Power, signal and air lines pass through the middle of a hollow reducer in a router's head, and must not touch its input shaft, which is hollow, with a 36 mm bore, and turns at up to 1,470 rpm. The sleeve is carried by the slow output piece, which has a 38 mm bore at least 14 mm deep; from that piece's end face as datum, the reducer's own face is 1 mm away and the fast shaft runs from 4 to 69 mm back. Up to five lines of 11, 10, 7, 6 and 4 mm go through, and on one of the two reducers a connector of about 0.7 kg with an M32 x 1.5 thread hangs on the far end, so at 120 a year one shape should serve both.

The fast shaft leaves a 36 mm hole, so the tube is 32 mm outside and clears it by 2 mm all round. A 27 mm bore leaves a 2.5 mm wall, and the five lines fill about 44% of it, loose enough to twist.

A 13 mm collar, 38.06 mm across, presses into the output's bore. A rim of 42 mm sets the depth. It is only 0.8 mm thick, because the reducer's face is 1 mm away.

The tube reaches 89 mm back, 20 mm past the fast shaft, and its last 12 mm carry the M32 x 1.5 thread. The second sleeve simply leaves the thread unused. The mouth at the collar flares over 5 mm so that the lines don't rub on an edge.

It is all round, so it is turned from 6061 in two chuckings.

CAD program (build123d, mm):

```python
"""Cable sleeve. Turns with the reducer's output, and keeps the lines off its fast hollow shaft.
The output piece's end face lies at z = 17; its bore runs up from there, and the fast shaft lies below."""

from build123d import *

PRESS = 0.03
LEAD_IN = 0.5
WAVE_FACE = 20
WAVE_BORE = 38
SPIGOT_H = 3
SLEEVE_OD = 32
SLEEVE_ID = 27
SLEEVE_ENDS = (-72, 30)


def outline(corners, plane=Plane.XY, radius=0):
    with BuildSketch(plane) as sketch:
        Polygon(*corners, align=None)
        if radius:
            fillet(sketch.vertices(), radius)
    return sketch.sketch


def turned(profile, mode=Mode.ADD):
    """A profile of (radius, z), revolved about Z."""
    revolve(outline(profile, Plane.XZ), Axis.Z, mode=mode)


(tip, end), bore, tube, collar, rim = SLEEVE_ENDS, SLEEVE_ID / 2, SLEEVE_OD / 2, (WAVE_BORE + 2 * PRESS) / 2, WAVE_FACE - SPIGOT_H
with BuildPart() as sleeve:
    turned([(bore, tip + 1), (bore + 1, tip), (tube - 1, tip), (tube, tip + 1), (tube, rim - 0.8), (21, rim - 0.8), (21, rim),
            (collar, rim), (collar, end - LEAD_IN), (collar - LEAD_IN, end), (bore + 3, end), (bore, end - 5)])

result = sleeve.part
```
